- Turns a hand squeeze into a pull on a locking collar. Heights are from the coupler's flange face.
- Fits round a neck of 62.5 mm radius, between the flange (top at 13) and a rib (underside rising from 59.3 at the neck to 63.3 at 85 mm out).
- Collar lip: 101 mm radius, 5 mm thick, rear face at 49 fully pulled, 50.5 held back and 61.5 latched. It must be held at both sides.
- The collar's rear bore is 85.5 mm in radius. Its sleeve, mouthward of the lip, is 90 mm in radius outside, and 91.5 mm right at the lip.
- Two 6.7 mm guide pins stand 76 mm either side of the axis. The lever tilts as it rides along them.
- A 17 mm spring round each pin pushes it mouthward with up to 53 N.
- Bail: 8 mm rod, ends 201 mm apart with ±1 mm scatter, crossing 15 mm above the jaws' middle.
- The hand pulls with up to 100 N, 220 mm from the rib's contact. Aim for about 3 to 1.
- Outdoors; 1,500 a year.

The lever only needs to push on one side of the neck, so it is a half ring, 65 to 78 mm in radius, that can be slid on sideways. A rounded nose in its middle bears under the rib. The jaws lie about 75 mm from that nose, so 220 / 75 gives 2.9 to 1, and at most about 300 N on the lip.

Loads that small suit A356, cast in a gravity die with draft and painted.

- The jaws are 5.6 mm wide on the 5 mm lip and flare by 12 degrees, so the lever can rock. They are open at the sides for a disc cutter.
- The guide pins' eyes are 7.4 mm at the waist and flare for the same reason. The spring seats are cut to lie level when the collar is back.
- One bail hole is round, 8.2 mm, and locates the rod. The other is a slot, 10.6 mm long sideways, which takes the rod's scatter without adding play in the direction of the squeeze.

The part in CadQuery (millimetres):

```python
"""Collar lever, drawn level about the middle of its jaws, not from the flange face; +z is toward the mouth.
With the collar held back it sits tilted by LEVER_TILT, its nose toward the mouth."""

import math
import cadquery as cq

DRAFT = 2
GUIDE_X = 76
LEVER_TILT, JAW_Y, JAW_W, JAW_X, JAW_FLARE = 9.5, -0.4, 5.6, 102, 12
YOKE_IN, YOKE_OUT, YOKE_TOP, YOKE_BOTTOM, FULCRUM_Y, FULCRUM_R = 65, 78, -7.5, -18.5, 74, 3
EYE_Y, EYE_Z, EYE_R = -2, -16.6, 3.7  # the waist of each guide pin's eye, in the middle of its spring's seat
BLOCK_IN, BLOCK_OUT, BLOCK_W, BLOCK_Z, BLOCK_TOP = 93, 108, 30, -2.5, 24.5
POST_OUT, POST_W, POST_TOP = 112, 18, 21.5
BAIL_HOLE = 8.2
BAIL_X = 100.5
BAIL_Z = 15
BAIL_SLOT = BAIL_HOLE + 2.4  # the far block's hole is slotted sideways, for the scatter of the bent bail's span


def lever_eyes():
    """Flared, so that the lever rocks on its guide pins"""
    flare = math.tan(math.radians(JAW_FLARE))
    eyes = cq.Workplane()
    for x in (-GUIDE_X, GUIDE_X):
        eyes = eyes.add(
            cq.Solid.makeCone(EYE_R - flare, EYE_R + 11 * flare, 12, cq.Vector(x, EYE_Y, EYE_Z - 1), cq.Vector(0, 0, 1))
        )
    return eyes.combine()


def lever_casting():
    arm_x, arm_y = BLOCK_IN + 5, (POST_W - 1) / 2
    in_x = math.sqrt(YOKE_IN**2 - arm_y**2)
    out_x = math.sqrt(YOKE_OUT**2 - arm_y**2)
    plan = (
        cq.Sketch()
        .segment((-arm_x, -arm_y), (-in_x, -arm_y))
        .arc((-in_x, -arm_y), (0, YOKE_IN), (in_x, -arm_y))
        .segment((in_x, -arm_y), (arm_x, -arm_y))
        .segment((arm_x, -arm_y), (arm_x, arm_y))
        .segment((arm_x, arm_y), (out_x, arm_y))
        .arc((out_x, arm_y), (0, YOKE_OUT), (-out_x, arm_y))
        .segment((-out_x, arm_y), (-arm_x, arm_y))
        .segment((-arm_x, arm_y), (-arm_x, -arm_y))
        .assemble()
        .reset()
        .vertices(cq.selectors.BoxSelector((-BLOCK_IN, 5, -1), (BLOCK_IN, 12, 1)))
        .fillet(10)
        .reset()
        .vertices(cq.selectors.BoxSelector((-BLOCK_IN, -12, -1), (BLOCK_IN, -5, 1)))
        .fillet(8)
        .reset()
    )
    lever = (
        cq.Workplane("XY", origin=(0, 0, YOKE_TOP))
        .placeSketch(plan)
        .extrude(YOKE_BOTTOM - YOKE_TOP, taper=DRAFT)
    )
    for x in (-GUIDE_X, GUIDE_X):  # seats for the springs
        seat = cq.Solid.makeCone(10.6, 11, YOKE_TOP - YOKE_BOTTOM, cq.Vector(x, EYE_Y, YOKE_BOTTOM), cq.Vector(0, 0, 1))
        lever = lever.union(cq.Workplane(obj=seat))
    # bears on the guide rib
    fulcrum = cq.Workplane("YZ", origin=(0, FULCRUM_Y, YOKE_TOP)).circle(FULCRUM_R).extrude(6, both=True)
    # the springs' seats lie level
    level = (
        cq.Workplane("XY")
        .box(2 * GUIDE_X + 23, 30, 10)
        .translate((0, 0, -5))
        .rotate((0, 0, 0), (1, 0, 0), -LEVER_TILT)
        .translate((0, EYE_Y, EYE_Z))
    )
    lever = lever.union(fulcrum).cut(level).cut(lever_eyes())

    block = (
        cq.Workplane("XY", origin=((BLOCK_IN + BLOCK_OUT) / 2, 0, BLOCK_Z))
        .rect(BLOCK_OUT - BLOCK_IN, BLOCK_W)
        .extrude(BLOCK_TOP - BLOCK_Z, taper=1)
        .faces(">Z")
        .edges("|Y")
        .fillet(4)
    )

    waist = cq.Workplane("XY", origin=((BLOCK_IN + 1 + POST_OUT) / 2, 0, BLOCK_Z)).placeSketch(
        cq.Sketch().rect(POST_OUT - BLOCK_IN - 1, POST_W).vertices().fillet(1.5).reset()
    )
    post = waist.extrude(POST_TOP - BLOCK_Z, taper=1).union(waist.extrude(YOKE_BOTTOM - BLOCK_Z, taper=1))

    ramp = (  # carries the block's inner edge
        cq.Workplane("XZ")
        .polyline([(BLOCK_IN - 3, YOKE_TOP), (BLOCK_IN + 3, YOKE_TOP), (BLOCK_IN + 3, BLOCK_Z), (BLOCK_IN, BLOCK_Z)])
        .close()
        .extrude((POST_W - 1) / 2, both=True)
    )
    for angle in (0, 180):
        for part in (block, post, ramp):
            lever = lever.union(part.rotate((0, 0, 0), (0, 0, 1), angle))
    return lever


lever = lever_casting()
for tilt in (0, JAW_FLARE):  # jaws flared to rock on the collar's lip
    jaw = (
        cq.Workplane("XY")
        .box(2 * JAW_X, BLOCK_W + 8, JAW_W)
        .rotate((0, 0, 0), (1, 0, 0), -tilt)
        .translate((0, JAW_Y, 0))
    )
    lever = lever.cut(jaw)

bail_hole = cq.Workplane("XZ").center(BAIL_X, BAIL_Z).circle(BAIL_HOLE / 2).extrude(BLOCK_W, both=True)
bail_slot = cq.Workplane("XZ").center(-BAIL_X, BAIL_Z).slot2D(BAIL_SLOT, BAIL_HOLE).extrude(BLOCK_W, both=True)

result = lever.cut(bail_hole).cut(bail_slot)
```
